A spring plunger locks the turning disc that holds a pane of glass. This part houses the plunger and its spring behind a steel plate. Datum: the plate's rear face, along the plunger's axis.

- The plate has a 16.5 mm hole for the plunger.
- Locked, the plunger's 16 mm nose reaches 12.5 mm behind the plate. A 10.5 mm stem follows for 26.5 mm, then an 8 mm stem that carries nut and knob.
- The spring is 14.5 mm outside and 52 mm long when free. It bears on the nose and should be 38.5 mm long when locked.
- Pulling the knob must draw the plunger back 12 mm and no further.
- An ear's edge lies 13 mm from the axis at the plate.
- Dust and rain. 150 a year.

One turned cup does three jobs: it guides the nose, seats the spring and stops the plunger both ways.

The bore is 16.5 mm, the same as the plate's hole, and 51 mm deep. From the nose's shoulder at 12.5 mm this leaves 38.5 mm for the spring. A 6 mm roof closes the end, with an 8.4 mm hole that passes only the thin stem. When the plunger is drawn back, its 10.5 mm step meets the roof after exactly 12 mm. When it is released, the nut outside meets the roof.

An outside of 22 mm leaves a 2.75 mm wall and clears the ear by 2 mm. S235 welds well to the plate, and the lock's side load goes mainly into the plate. The barrel is turned from bar, welded on and zinc plated.

CAD program (CadQuery, mm):

```python
"""Disc barrel."""

import cadquery as cq

edge_break = 0.5
plunger_hole = 16.5
plunger_barrel_d = 22
disc_barrel_l = 57
barrel_roof = 6

result = (
    cq.Workplane("XY")
    .circle(plunger_barrel_d / 2)
    .extrude(disc_barrel_l)
    .faces("<Z")
    .workplane()
    .hole(plunger_hole, disc_barrel_l - barrel_roof)
    .faces(">Z")
    .workplane()
    .hole(8.4)
    .faces("<Z or >Z")
    .edges()
    .chamfer(edge_break)
)
```
